Motors leave the works with open M23 × 1 connectors that need covering until a cable is plugged in. A cap goes over the outside thread, 23 mm across and 17.5 mm long from the mouth, holds by itself in transport and comes off by hand. A second capped connector stands parallel, with its axis 26 mm away, and both caps must fit at once in any order. Customers may want to tie a cap to the cable. It sees dust, splashes and knocks, but no lasting load. 3,000 a year.

A soft cap can wedge on the thread's crests and needs no thread of its own. I mould it in TPU, with 0.6 degrees of draft on the bore: 23.1 mm at the mouth and 22.7 mm at the closed end. It slips on easily and ends up to 0.3 mm tight. The wall is 0.8 to 1.2 mm.

For the fingers there is a fluted grip, 27.6 mm across and 4.5 mm high, at the closed end. Two such grips would collide at 26 mm. So the grip sits 0.5 mm off centre and has two hollows, at right angles to the offset. With one cap's offset pointing away from its neighbour, and the neighbour turned 90 degrees from it, a hollow takes the first cap's rim.

The offset side has a 1.5 mm eye for a tether. The closed end is 1.4 mm thick, with a relief 0.4 mm deep.

The model, in CadQuery:

```python
"""Dust cap. The closed end lies on z = 0."""

from math import cos, radians, sin, tan
import cadquery as cq

CAP_L = 20.3
CAP_D = 25.2
CAP_BORE = 22.7
CAP_END_T = 1.4
CAP_RIM_D, CAP_RIM_H, CAP_RIM_OFF, CAP_FLUTES = 27.6, 4.5, 0.5, 28
CAP_BEVEL, FLUTE_R, FLUTE_DEPTH = 0.7, 1.2, 0.45
EYE_D, EYE_LOBE_R, EYE_RISE = 1.5, 9, 0.5
CAP_BAND, CAP_DISC_R, CAP_BAR, CAP_RELIEF = (6, 9.5), 4.7, (2.8, 6.3), 0.4
DRAFT = 0.6


def polar(r, angle):
    return r * cos(radians(angle)), r * sin(radians(angle))


def half_section(points):
    """The section of a round piece from (radius, z) points."""
    return cq.Workplane("XZ").polyline(points).close()


def cap_rim(inset):
    """The grip, set off toward the eye for a tether: flutes, and two hollows in which the neighbouring cap's rim lies."""
    r = CAP_RIM_D / 2 - inset
    angles = [360 * k / CAP_FLUTES for k in range(CAP_FLUTES)]
    flutes = [polar(r + FLUTE_R - FLUTE_DEPTH, a) for a in angles if 25 < a < 335 and abs(a % 180 - 90) > 20]
    hollow_y = CAP_D / 2 + 0.05 + r
    return (
        cq.Sketch()
        .push([(CAP_RIM_OFF, 0)])
        .circle(r)
        .push([(CAP_RIM_OFF + r + EYE_RISE - EYE_LOBE_R, 0)])
        .circle(EYE_LOBE_R)
        .push([(CAP_RIM_OFF + x, y) for x, y in flutes])
        .circle(FLUTE_R, mode="s")
        .push([(0, hollow_y), (0, -hollow_y)])
        .circle(CAP_RIM_D / 2, mode="s")
        .reset()
        .clean()
    )


r, bore = CAP_D / 2, CAP_BORE / 2
lean = CAP_L * tan(radians(DRAFT))

grip = (
    cq.Workplane("XY")
    .placeSketch(cap_rim(0.08), cap_rim(0).moved(cq.Location((0, 0, CAP_RIM_H))))
    .loft(ruled=True)
)
# the grip's outer edge is bevelled
bevel = cq.Solid.makeCone(
    CAP_RIM_D / 2 - CAP_BEVEL,
    CAP_RIM_D / 2 - CAP_BEVEL + CAP_RIM_H,
    CAP_RIM_H,
    pnt=cq.Vector(CAP_RIM_OFF, 0, 0),
)
body = half_section([(0, CAP_RIM_H), (r, CAP_RIM_H), (r - lean, CAP_L), (0, CAP_L)]).revolve()

# it wedges on the crests of the M23 thread
room = (
    half_section([(0, CAP_END_T), (bore, CAP_END_T), (bore + lean, CAP_L), (0, CAP_L)])
    .revolve()
    .faces("<Z")
    .edges()
    .fillet(0.6)
)

# relief in its end: a sunk band that a bar crosses, and a sunk disc
bar = (
    cq.Workplane("XY")
    .center(0, -sum(CAP_BAR) / 2)
    .rect(CAP_D, CAP_BAR[1] - CAP_BAR[0])
    .extrude(CAP_RELIEF)
)
band = cq.Workplane("XY").circle(CAP_BAND[1]).circle(CAP_BAND[0]).extrude(CAP_RELIEF).cut(bar)
disc = cq.Workplane("XY").circle(CAP_DISC_R).extrude(CAP_RELIEF)

eye = cq.Solid.makeCone(EYE_D / 2, EYE_D / 2 - 0.1, CAP_RIM_H, pnt=cq.Vector(r + EYE_D / 2, 0, 0))

result = grip.intersect(cq.Workplane(obj=bevel)).union(body).cut(room).cut(band).cut(disc).cut(cq.Workplane(obj=eye))
```
